A ball bearing sits in a housing, and this piece keeps its outer ring from walking out while a shaft passes through. Measure from the floor of the recess around the bearing.

The recess is 60 in diameter and 7 deep. In its floor is the bearing's bore, 42, with the ring's face 0.5 below the floor. The ring may be touched only outside 36 diameter, since the seal lies within. The shaft is 20 and turns at up to 600 rpm. Four M3 threads, 6.5 deep, lie on a 50 circle.

A motor adapter's spigot later enters the same recess, so nothing may stand more than 3.5 above the floor, screws included. The shaft should keep 0.1 to 0.2 of end float at this bearing. Axial loads are slight. The piece stays visible round the shaft. Quantity: 600 a year.

The room above the floor decides the form: a flat disc 3 thick with countersunk M3 screws, so that the heads stay flush and the adapter's spigot has 4 mm of recess left.

The ring lies 0.5 down and should have about 0.15 of float, so a spigot 0.35 high does the stopping. It runs from 36 to 41.6 diameter: clear of the seal inside, and 0.2 clear of the bearing's bore outside. The spigot is too short to centre the cap. The rim does that, at 59.9 in the 60 recess.

The bore is 20.6, which leaves 0.3 around the turning shaft. That is wider than the 0.05 by which the rim can shift, so they cannot touch.

I turn it from 6061-T6 bar, because every locating face is round, and drill the four holes in a jig. It is anodised black.

The model, in CadQuery:

```python
"""Open cap."""

import math
import cadquery as cq

CLEARANCE = {3: 3.4, 4: 4.5, 5: 5.5, 6: 6.6}
CAP_T = 3
CAP_D = 59.9
CAP_SPIGOT_IN = 36
CAP_PCD = 50
CAP_SINK_D = 6.8
SPIGOT_L = 0.35
SPIGOT_PLAY = 0.4
CAP_BORE = 20.6
CAP_EDGE = 0.3
BEARING_OD = 42
SIDES = (-1, 1)
CAP_SPOTS = [(side * CAP_PCD / math.sqrt(8), up * CAP_PCD / math.sqrt(8)) for side in SIDES for up in SIDES]


def turned(*profile):
    """The half section of a round piece, from its (diameter, z) corners."""
    return cq.Workplane("XZ").polyline([(d / 2, z) for d, z in profile]).close()


bore = CAP_BORE

spigot_d, spigot_l, c = BEARING_OD - SPIGOT_PLAY, SPIGOT_L, CAP_EDGE
cap = (
    turned((bore, 0), (CAP_SPIGOT_IN, 0), (CAP_SPIGOT_IN, -spigot_l), (spigot_d, -spigot_l), (spigot_d, 0),
           (CAP_D, 0), (CAP_D, CAP_T - c), (CAP_D - 2 * c, CAP_T), (bore, CAP_T))
    .revolve(360, (0, 0), (0, 1))
    .faces(">Z").workplane(origin=(0, 0, CAP_T))
    .pushPoints(CAP_SPOTS)
    .cskHole(CLEARANCE[3], CAP_SINK_D, 90)
)

result = cap
```
